The head joins a pump's air barrel to its oil block. Distances run from the block's face, along the horizontal plunger axis.

- Block: recess 20.2 mm wide, 6.3 mm deep, for the 15.95 mm plunger's 2.5 mm O-ring; four M5 threads on a 30 mm circle, at 45°. It ends 21 mm below the axis.
- Barrel: 48 mm bore, M50 × 1.5 in its last 10 mm, ending 8 mm away. It must be coaxial with the plunger.
- Piston: its skirt, 40 to 47.4 mm across, stops 24 mm away with up to 1,250 N.
- Return spring: 38 mm outside, standing flat 8 mm away.
- Its room must breathe and drain downwards through a 5 × 3 mm filter plug.
- Tank floor: 54 mm above the axis.
- Loads: barrel pull 1,448 N; 70 bar behind the O-ring; 300 N down, 86 mm away.
- Dust, splashes; -5 to 40 °C; 1,000 a year.

Piston and plunger run in different parts, so this one must line them up. A 20.15 mm nose centres it in the block, and a 47.96 mm pilot centres the barrel by its bore; the thread only holds. I turn it from 6061-T6 and hard anodise it.

The nose enters 3 mm and leaves 3.3 mm for the O-ring. The 16.1 mm bore leaves only 0.075 mm a side round the plunger, through which the ring might creep.

The spigot is 16 mm long, so its end stops the piston. A 43 mm recess inside takes the spring, and the four screws are countersunk so that it stands flat.

Barrel pull and oil behind the ring give each screw (1,448 + 845) / 4 = 573 N. Leaning pries about the block's lower edge and adds 300 × 86 / (2 × 31.6) = 408 N to each upper one.

The filter sits in a hole in the flange's underside, fed from close to the recess's lowest point. In 8 mm of flange, that 5 mm hole keeps 1.5 mm of metal each side.

The model, in CadQuery:

```python
"""Cylinder head. Joins barrel and block; its nose centres it and keeps the plunger's seal in.

Drawn with the plunger axis upright: z = 0 is the block's face, +z points into the block, and -y is down in the pump.
"""

import cadquery as cq

M50F = 50  # outer diameter of the thread, pitch 1.5
CLEAR_M5 = 5.5
HEAD_PCD = 30
BARREL_THREAD = 10
RELIEF_W = 3
HEAD_RELIEF = 47.6
HEAD_W, HEAD_T, HEAD_R = 57, 8, 12
HEAD_SPIGOT, HEAD_PILOT = 16, 47.96  # the pilot centres the barrel by its bore
HEAD_NOSE, HEAD_BORE, HEAD_RECESS, HEAD_SINK = (20.15, 3), 16.1, 43, 11.2
BREATHER = (5, 10)
BREATHER_WAY = (2.5, 4)
BREATHER_R = 20
EDGE = 0.5
THREAD_LEAD = 1


def under(z=0):
    """The workplane from which a hole goes up from height z."""
    return cq.Workplane(cq.Plane(origin=(0, 0, z), xDir=(1, 0, 0), normal=(0, 0, -1)))


flange = (
    cq.Workplane("XY")
    .moveTo(-HEAD_W / 2, 0)
    .lineTo(-HEAD_W / 2, HEAD_W / 2 - HEAD_R)
    .tangentArcPoint((HEAD_R, HEAD_R))
    .lineTo(HEAD_W / 2 - HEAD_R, HEAD_W / 2)
    .tangentArcPoint((HEAD_R, -HEAD_R))
    .lineTo(HEAD_W / 2, 0)
    .threePointArc((0, -HEAD_W / 2), (-HEAD_W / 2, 0))
    .close()
    .extrude(-HEAD_T)
)
nose = cq.Workplane("XY").circle(HEAD_NOSE[0] / 2).extrude(HEAD_NOSE[1]).faces(">Z").chamfer(EDGE / 2)
relief = cq.Workplane("XY").circle(HEAD_RELIEF / 2).extrude(-HEAD_T - RELIEF_W)
thread = (
    cq.Workplane("XY", origin=(0, 0, -HEAD_T - RELIEF_W))
    .circle(M50F / 2)
    .extrude(-(BARREL_THREAD - RELIEF_W))
    .faces("<Z")
    .chamfer(THREAD_LEAD)
)
pilot = (
    cq.Workplane("XY", origin=(0, 0, -HEAD_T - RELIEF_W))
    .circle(HEAD_PILOT / 2)
    .extrude(-(HEAD_SPIGOT - RELIEF_W))
    .faces("<Z")
    .chamfer(EDGE)
)

head = flange.union(nose).union(relief).union(thread).union(pilot)
head = head.copyWorkplane(under(-HEAD_T - HEAD_SPIGOT)).hole(HEAD_RECESS, HEAD_SPIGOT)
head = head.copyWorkplane(under(-HEAD_T - HEAD_SPIGOT)).hole(HEAD_BORE)
head = (
    head.copyWorkplane(under(-HEAD_T))
    .polarArray(HEAD_PCD / 2, 45, 360, 4)
    .cskHole(CLEAR_M5, HEAD_SINK, 90, depth=HEAD_T)
)
head = head.copyWorkplane(cq.Workplane("XZ", origin=(0, -HEAD_W / 2, -HEAD_T / 2))).hole(*BREATHER)
head = head.copyWorkplane(under(-HEAD_T)).pushPoints([(0, BREATHER_R)]).hole(*BREATHER_WAY)

result = head
```
